This is the upper half of the skin over the payload bay of a flooding underwater vehicle. Stations run aft from the nose tip; heights are from the hull's axis.

- Outside radius 162 mm, flush with ring lands that end at station 384 and start again at 1322.
- It lies on ring seats of radius 156.9, 16 mm long, beside those lands. Foam inside reaches radius 156.
- It meets the lower skin at axis height.
- Six blocks joined to its inside stand on the frame's rails, between heights 15 and 35, at stations 603, 865 and 1127 on both sides. A vertical M6 socket screw, head 10 mm, goes down into each, 146 mm from the centre plane. The blocks can float 1.5 mm fore and aft.
- Air must escape at the top.
- Sea water, and sun that heats it 25 K above assembly temperature. The frame is aluminium.
- 12 a year, with little money for tooling.

The skin carries no pressure, since water stands on both sides. It must take knocks, keep its shape and cost little to tool. ABS with a 5 mm wall, thermoformed over a plug, does that at 12 a year. A half shell has no undercut, so it lifts straight off.

Over its 934 mm length, ABS grows about 1.6 mm more than aluminium in 25 K (67 × 10⁻⁶ × 934 × 25). I leave 2 mm at each end. The edge stops 0.25 mm above the axis, which is half of the seam.

The screws come down through 13 mm holes, which leave 1.5 mm round a 10 mm head for the float. At 146 mm from the centre such a hole meets the curved flank at a slant and would leave a feather edge. Above height 52 each hole is therefore opened outward as a slot, with a solid sill below.

Two 8 mm vents on the crown let the air out. All openings are routed or drilled after forming.

CAD program (OpenSCAD, mm):

```openscad
// Payload cover.

$fn = 96;

SIDES = [1, -1];
HULL_R = 162;
SKIN = 5;
SEAM = 0.5;
INSIDE = HULL_R - SKIN;
END_GAP = 2;
JOINTS = [366, 1340];
LUG_X = 146;
LUG_HOLE = 13;
LUG_SILL = 52;
PAYLOAD_LUGS = [for (k = [-1, 0, 1]) 865 + 262 * k];
VENTS = [600, 1290];
VENT_D = 8;
LAND = 18;
RAIL_HIGH = 30;
RAIL_TOP = RAIL_HIGH / 2;
SHELL = [JOINTS[0] + LAND + END_GAP, JOINTS[1] - LAND - END_GAP];

// A hole down from the origin; above: how far it starts over a curved face.
module bore(d, depth, above = 0) {
    translate([0, 0, -depth])
        cylinder(d = d, h = depth + above);
}

module half_shell(start, end) {
    translate([start, 0, 0])
        rotate([90, 0, 90])
            linear_extrude(end - start)
                intersection() {
                    difference() {
                        circle(HULL_R, $fn = 360);
                        circle(INSIDE, $fn = 360);
                    }
                    translate([-HULL_R - 1, SEAM / 2])
                        square([2 * HULL_R + 2, HULL_R + 1]);
                }
}

module openings(stations, d, sides = [0]) {
    for (x = stations, y = sides)
        translate([x, y, HULL_R])
            bore(d, HULL_R - RAIL_TOP, 1);
}

// Down through a cover's flanks to its lugs; each is opened outward above a sill, which leaves no feather edge.
module screw_ways(stations) {
    openings(stations, LUG_HOLE, [LUG_X, -LUG_X]);
    for (x = stations, i = SIDES)
        translate([0, 0, LUG_SILL])
            linear_extrude(HULL_R)
                hull()
                    for (y = [LUG_X, 2 * HULL_R - LUG_X])
                        translate([x, i * y])
                            circle(d = LUG_HOLE);
}

module payload_cover() {
    difference() {
        half_shell(SHELL[0], SHELL[1]);
        screw_ways(PAYLOAD_LUGS);
        openings(VENTS, VENT_D);
    }
}

payload_cover();
```
